Something has to hold each rear wheel on its hub and still leave the centre open, because a flipper drive comes out there. Take the hub's outer end face as zero, positive outward.

The hub has a 31.98 mm bore, free for 1.25 mm of depth, and four M3 threads on a 38 mm circle. The wheel is of hard elastomer. Its inner flange is 2.3 mm thick when free, lies on the hub's end and should be squeezed to 2.0 mm, no further. The flange's opening is 34.4 mm, with notches for the screws, and the recess outside it is 47.8 mm across.

A 26 mm washer and a 22 mm neck turn in the centre independently of the wheel. The flipper's hub sweeps past at +5.5 mm, so nothing may reach that far. Lobes on the wheel take the drive. It will see water and grit. Quantity: 600 a year.

An elastomer flange creeps if screws alone set its squeeze, so the ring gets a metal stop. A 34 mm shoulder, 2 mm high, passes through the wheel's opening and stands on the hub. The screws then tighten metal on metal, and the flange keeps its 0.3 mm of squeeze.

Below the shoulder, a 1 mm spigot of 31.94 mm centres the ring in the hub's bore. Above it, a 47 mm rim, 2.5 mm thick, presses on the wheel's flange. The four screws are countersunk flush, and the outer face ends at +4.5 mm, 1 mm short of the flipper's hub.

The 29 mm bore leaves 1.5 mm all round the washer. As the wheel's lobes carry the torque, the ring only clamps, and 6061-T6 is strong enough. It is turned, drilled and anodised.

The model, in build123d:

```python
"""Clamp ring. Clamps a rear wheel. z = 0 is the spigot's end, 1 mm inside the hub's end face; +z points outward."""

from math import cos, radians, sin
from build123d import *

CLEAR = {2: 2.4, 2.5: 2.9, 3: 3.4, 4: 4.5}
CSK = {3: 6.8, 4: 9.2, 5: 11.3}
SLIP = 0.04
LEAD = 0.5
DRUM_BORE = 31.98
DRUM_LIP = (29, 2)
WHEEL_FLANGE = 2  # as clamped between the hub's end and the ring's rim
CAP_D = 47
CAP_T = 2.5
CAP_CIRCLE = 38
CAP_SPIGOT = WHEEL_FLANGE + 1
CAP_STOP = 34
CAP_H = CAP_SPIGOT + CAP_T


def polar(r, angle):
    return r * cos(radians(angle)), r * sin(radians(angle))


def ring_of(d, count, start=0):
    return [polar(d / 2, start + 360 * k / count) for k in range(count)]


def outline(corners):
    """A sketch through (x, y) or (x, y, radius) corners."""
    with BuildSketch() as sketch:
        with BuildLine():
            Polyline([c[:2] for c in corners], close=True)
        make_face()
        for x, y, r in (c for c in corners if len(c) == 3):
            fillet(sketch.vertices().sort_by_distance((x, y, 0))[0], r)
    face = sketch.sketch.face()
    return Sketch([face if face.normal_at().Z > 0 else -face])


def spun(points):
    """The half section through (diameter, z) points, to revolve about Z."""
    return Plane.XZ * outline([(d / 2, z) for d, z in points])


def level(z):
    return Plane.XY.offset(z)


def spread(planes, spots):
    return [plane.location * Pos(*spot) for plane in (planes if isinstance(planes, list) else [planes]) for spot in spots]


def bored(planes, spots, d, depth):
    """Plain holes or counterbores, down from the plane."""
    with Locations(spread(planes, spots)):
        Cylinder(d / 2, depth, align=DOWN, mode=Mode.SUBTRACT)


def sunk(planes, spots, d, mouth):
    """90 degree countersinks or lead-ins at the mouths of holes."""
    with Locations(spread(planes, spots)):
        Cone(d / 2, mouth / 2, (mouth - d) / 2, align=DOWN, mode=Mode.SUBTRACT)


DOWN = (Align.CENTER, Align.CENTER, Align.MAX)
CAP_SCREWS = ring_of(CAP_CIRCLE, 4)


def cap_holes():
    bored(level(CAP_H), CAP_SCREWS, CLEAR[3], CAP_T)
    sunk(level(CAP_H), CAP_SCREWS, CLEAR[3], CSK[3])


def cap_rim():
    """From the spigot's end round to the outer face."""
    d, stop = DRUM_BORE - SLIP, CAP_SPIGOT - WHEEL_FLANGE
    return [(d - 0.6, 0), (d, 0.3), (d, stop), (CAP_STOP, stop), (CAP_STOP, CAP_SPIGOT), (CAP_D, CAP_SPIGOT), (CAP_D, CAP_H - LEAD), (CAP_D - 1, CAP_H)]


def clamp_ring_section():
    return [(DRUM_LIP[0], 0), *cap_rim(), (DRUM_LIP[0], CAP_H)]


with BuildPart() as ring:
    revolve(spun(clamp_ring_section()))
    cap_holes()

result = ring.part
```
